Four of these posts, two at each joint, are the end stops of a robot's shoulder and elbow. That makes 6,000 a year.

- Each stands in a ductile iron casting, 242 mm from the joint's axis. The iron yields at 320 MPa, and no overrun may damage it: the post has to give way first, and be replaceable.
- A lug on the other link strikes it sideways through a urethane tube, Ø67 outside, bore 33, 36 long. The lug reaches down to 8 mm above the seat at the shoulder and 5 at the elbow, so the force acts up to about 22 mm up.
- Force at the drive's peak torque: 50 kN, without lasting bend.
- The moving link passes 41 mm above the seat.

This is a fuse as much as a stop, so I want a ductile steel with a modest yield point: S355, turned from bar.

The shank is Ø34, which grips the urethane tube's 33 bore, and it is hollow with a Ø20 counterbore. Its section modulus is 3,400 mm³, so 50 kN at 22 mm give 324 MPa, just under yield. Bent right up to its tensile strength of some 510 MPa, the shank carries about 121 kN.

The spigot must pass that into the iron. At Ø56 and 51 deep the pressure at the mouth is 121,000/(56 × 51) + 6 × 121,000 × 47.5/(56 × 51²) = 279 MPa, so the casting survives. Bar of over 560 MPa must be refused.

The post ends 37 above the seat, 4 under the moving link. An M12 screw, sunk in the counterbore on a 32 mm floor, only keeps the post in its hole.

The spigot is 51 long because the holes in the castings are bored 51 deep and the post has no shoulder, so the screw draws it down to the hole's floor. With a spigot of 50 the post would sit 1 mm too low. The 50 kN would then act 23 mm above the shank's root and give 338 MPa, over the 335 at which S355 bar of this thickness may yield.

The model, in CadQuery:

```python
"""Stop post."""

import cadquery as cq

PLAY = 0.04  # off a spigot's diameter
CLEAR = {3: 3.4, 4: 4.5, 5: 5.5, 6: 6.6, 8: 9, 10: 11, 12: 13.5, 16: 17.5}

POST_FLOOR = 32  # under the head of the screw that keeps a post in
POST_D, POST_SPIGOT = 56, 50

start = -POST_SPIGOT - 1  # stands on the floor of its hole, which is bored 1 deeper than POST_SPIGOT
end = 37
edge = 1

spigot = (
    cq.Workplane("XY", origin=(0, 0, start))
    .circle((POST_D - PLAY) / 2)
    .extrude(-start)
    .edges("%CIRCLE")
    .chamfer(edge)
)
stop = cq.Workplane("XY").circle(34 / 2).extrude(end).faces(">Z").edges().chamfer(edge)

result = (
    spigot.union(stop)
    .faces(">Z")
    .workplane(origin=(0, 0, end))
    .cboreHole(CLEAR[12], 20, end - start - POST_FLOOR)
    .faces("<Z")
    .edges(cq.selectors.RadiusNthSelector(0))
    .chamfer(edge)
)
```
